Two folding blades of a clockwise toy rotor need a carrier that rocks 12° each way on its hub. The hub has a 4.5 mm girdle, 2.2 mm high, and two 1.8 mm trunnions in line with the blades, 9.2 mm over their ends. Each blade pivots 13.7 mm from the mast; its root is 1.8 mm thick with a 3.1 mm hole and a 3.3 mm outer radius. On the leading side the root is cut back to 2.35 mm radius, from 22° to 168° off the blade's axis, and the blade must stop 30° ahead and 70° back. A cover plate lies 1 mm above the trunnions' axis, held by a 1.2 x 3.5 mm screw at each blade pivot. Two links snap on 2.0 mm balls, 8.3 mm from the mast and square to the blades. Each blade pulls with 2.1 N. Make 500,000 a year.

Nylon takes the knocks that blades pass on, and one moulding can carry every pivot. It is a 1 mm plate, 35.4 mm long and 8.6 mm wide at the middle, with everything else standing on it.

A block 2 mm high has two cradles, open above, so the hub drops in and the cover shuts it in. The window is 4.8 mm along the trunnions, close to the girdle, and 5.6 mm across them to let the holder rock.

Each blade turns on a 2.9 mm post, 2 mm high, which leaves its root 0.2 mm of play. The post's pilot hole takes the screw. A curved rib from 52° to 98° is the stop for both directions: 22 + 30 and 168 - 70.

The ball studs taper from 1.9 mm at the root to a 1.2 mm neck. Two 1.2 mm dowels locate the cover.

CAD program (build123d, mm):

```python
"""Upper holder."""

from build123d import *

PLAY = 0.2  # across a moulded running fit
TRUNNION_D = 1.8
TRUNNION_X = 4.6
HOLDER_LONG, HOLDER_WIDE, HOLDER_END = 35.4, 8.6, 7
HOLDER_GAP, SPACER_LONG = 2, 15.2
BASE_T, CAP_T = 1, 1
HOLDER_WINDOW = (4.8, 5.6)
DOWEL_X, DOWEL_D = 6.2, 1.2  # they locate the cap
PIVOT_X = 13.7
PIVOT_D = 2.9
STOP_R, STOP_T, STOP_ANGLES = 3, 0.9, (52, 98)  # the curved rib that limits a blade's swing
STUD_R = 8.3
STUD_ROOT = 1.9
BALL_D = 2
NECK_D = 1.2
BLADE_SCREW = (1.2, 3.5, 2.4, 0.5)
ON_END = (Align.CENTER, Align.CENTER, Align.MIN)


def ball_stud(angle):
    """A ball on a tapered arm that points away from the mast."""
    with BuildPart() as stud:
        with BuildSketch(Plane.XZ):
            Polygon((3, 0), (STUD_R, 0), (STUD_R, NECK_D / 2), (STUD_R - 1.5, NECK_D / 2), (4.4, STUD_ROOT / 2), (3, STUD_ROOT / 2), align=None)
        revolve(axis=Axis.X)
        with Locations((STUD_R, 0, 0)):
            Sphere(BALL_D / 2, rotation=(0, 0, 90))
    return stud.part.solid().rotate(Axis.Z, angle)


def holder_outline(window=HOLDER_WINDOW):
    with BuildSketch() as outline:
        Polygon(*[(x * way, y * way) for way in (1, -1) for x, y in ((HOLDER_LONG / 2, -HOLDER_END / 2), (HOLDER_LONG / 2, HOLDER_END / 2), (0, HOLDER_WIDE / 2))], align=None)
        fillet(outline.vertices().filter_by(lambda v: abs(v.X) > 1), HOLDER_END / 2 - 0.3)
        RectangleRounded(*window, 1.2, mode=Mode.SUBTRACT)
    return outline.sketch


hand = -1

floor = -HOLDER_GAP / 2
with BuildSketch() as rib:
    with BuildLine():
        first, last = STOP_ANGLES
        inner, outer = (CenterArc((0, 0), STOP_R + way * STOP_T / 2, hand * first, hand * (last - first)) for way in (-1, 1))
        for end in (0, 1):
            Line(inner @ end, outer @ end)
    make_face()
with BuildPart() as base:
    extrude(Pos(0, 0, floor - BASE_T) * holder_outline(), BASE_T)
    fillet(base.faces().sort_by(Axis.Z)[0].outer_wire().edges(), 0.3)
    with BuildSketch(Plane.XY.offset(floor)):
        add(holder_outline())
        Rectangle(SPACER_LONG, 2 * HOLDER_WIDE, mode=Mode.INTERSECT)
        with PolarLocations(PIVOT_X, 2):
            Circle(PIVOT_D / 2)
            add(rib.sketch)
    extrude(amount=HOLDER_GAP)
    with PolarLocations(DOWEL_X, 2):
        Cylinder(DOWEL_D / 2, HOLDER_GAP / 2 + CAP_T - 0.2, align=ON_END)
    chamfer(base.edges().group_by(Axis.Z)[-1], 0.15)
    add([ball_stud(90), ball_stud(-90)])
    with BuildSketch(Plane.YZ):
        with Locations((0, 1)):
            SlotCenterToCenter(2, TRUNNION_D + PLAY, rotation=90)
    extrude(amount=TRUNNION_X + PLAY / 2, both=True, mode=Mode.SUBTRACT)
    with PolarLocations(PIVOT_X, 2):
        Hole(0.4 * BLADE_SCREW[0])

result = base.part
```
